One screw holds the two fingers of a prosthetic hook together and also serves as the inner track for the lower of two ball rows. Heights are from the underside of the fixed aluminium cheek. The cheek has a 5/16-32 UNEF thread from 0.6 to 6.2 mm up, then a 9.6 mm countersink to its top at 7 mm. Below it come a bearing ring with an 8 mm bore, down to −4.65 mm, and a shim of 8 × 10 mm, 1.4 to 1.7 mm thick, both to be clamped hard against the cheek; sixteen 2.381 mm balls run on a 12.4 mm circle at −7.4 mm, in a race with a 14.81 mm mouth at −9 mm. The worst ball carries 220 N, the screw must never back out in use, and we build 3,000 hooks a year in which it will get wet.

Track and screw in one piece save a part and a fit. It is turned from 420 stainless bar, hardened from head to journal and ground there. The threaded end stays soft, because it is staked at six points into the countersink, flush with the cheek, and so can't back out.

The track, of 1.24 mm radius, lies under the head. The head's 14.47 mm rim shuts the race's mouth to a 0.17 mm gap that keeps grease in. A 1.6 mm slot takes the driver.

Above the track a shoulder carries the shim. At 10 N m the screw clamps shim and ring with 10 / (0.2 × 7.94 mm) = 6.3 kN. A 7.98 mm journal centres both. The relief at the shoulder is 1.2 mm wide, so even the 1.4 mm shim lies flat and still reaches the journal. Its 6.98 mm neck sees 6.3 kN / 38 mm² = 165 MPa.

The model, in CadQuery:

```python
"""Pivot screw. As staked: its end is spread into the cheek's countersink, flush with the flat."""

import math
import cadquery as cq

FLAT_Z = 7  # half the body's thickness
HUB_Z = -9
LAP_GAP = 0.3
BALL_D = 2.381
BALL_CIRCLE_D = 12.4
TRACK_R = 1.24
RACE_L = 3.6
WEB_Z = (HUB_Z - LAP_GAP) / 2
WEB_T = -HUB_Z - LAP_GAP - 2 * RACE_L  # the web is the wall between the two races in the moving finger's hub
RACE_ROW = 2  # from a race's back to the middle of its balls
ROW = WEB_T / 2 + RACE_ROW  # each row from the web's middle
LEAD = 0.3
SLACK = (TRACK_R - BALL_D / 2) * math.sqrt(0.5)  # puts the balls' contact at 45 degrees
NOSE_R = BALL_CIRCLE_D / 2 + SLACK - TRACK_R
SHIM_T = 1.5
SHIM_Z = WEB_Z - SHIM_T  # the screw's shoulder
NECK_R, NECK_W = 0.5, 1.2  # relief at that shoulder: the shim lies flat, and bridges it to centre on the journal
REGISTER_D = 14.5
RIM_D = REGISTER_D - 0.03  # of the cone, which is the bearing ring above the shim, and of the head: each shuts its race's mouth to a gap of 0.17, which keeps the grease in
CONE_BORE = 8
JOURNAL_D, JOURNAL_L = CONE_BORE - 0.02, 3
SCREW_D = 7.938
HEAD_H, HEAD_EDGE = 2.8, 0.7
HEAD_Z = WEB_Z - ROW + SLACK - TRACK_R
DRIVER_SLOT = (1.6, 1.4)
SINK_D, STAKED_D = 9.6, 8.8
STAKES, STAKE_L, STAKE_W, STAKE_DEEP = 6, 0.9, 0.7, 0.4


def pivot_screw(end):
    """The screw with the lower row's track under its slotted head, and the shoulder and journal for shim and cone; end is the outline of its tip, from the shank to the axis."""
    row, back, rim, journal = HEAD_Z + TRACK_R, HEAD_Z - HEAD_H, RIM_D / 2, JOURNAL_D / 2
    body = (
        cq.Workplane("XZ")
        .moveTo(NOSE_R, row)
        .lineTo(NOSE_R, SHIM_Z)
        .lineTo(journal, SHIM_Z)
        .tangentArcPoint((-NECK_R, NECK_R))
        .lineTo(journal - NECK_R, SHIM_Z + NECK_W - NECK_R)
        .tangentArcPoint((NECK_R, NECK_R))
        .lineTo(journal, WEB_Z + JOURNAL_L)
        .lineTo(SCREW_D / 2, WEB_Z + JOURNAL_L + LEAD)
        .polyline(end, includeCurrent=True)
        .lineTo(0, back)
        .lineTo(rim - HEAD_EDGE, back)
        .lineTo(rim, back + HEAD_EDGE)
        .lineTo(rim, HEAD_Z)
        .lineTo(NOSE_R + TRACK_R, HEAD_Z)
        .tangentArcPoint((-TRACK_R, TRACK_R))
        .close()
        .revolve(360, (0, 0, 0), (0, 1, 0))
    )
    slot = cq.Workplane("XY", origin=(0, 0, back)).box(RIM_D + 1, *DRIVER_SLOT, centered=(True, True, False))
    return body.cut(slot)


sunk = FLAT_Z - SINK_D / 2
screw = pivot_screw([(SCREW_D / 2, sunk + SCREW_D / 2), (STAKED_D / 2, sunk + STAKED_D / 2), (STAKED_D / 2, FLAT_Z), (0, FLAT_Z)])
stake = (
    cq.Workplane("XY")
    .polyline([(-STAKE_L, 0), (STAKE_L, -STAKE_W), (STAKE_L, STAKE_W)])
    .close()
    .extrude(-STAKE_DEEP)
    .val()
)
stakes = (
    cq.Workplane("XY", origin=(0, 0, FLAT_Z))
    .polarArray(STAKED_D / 2, 0, 360, STAKES)
    .eachpoint(lambda loc: stake.moved(loc), useLocalCoordinates=True)
)

result = screw.cut(stakes)
```
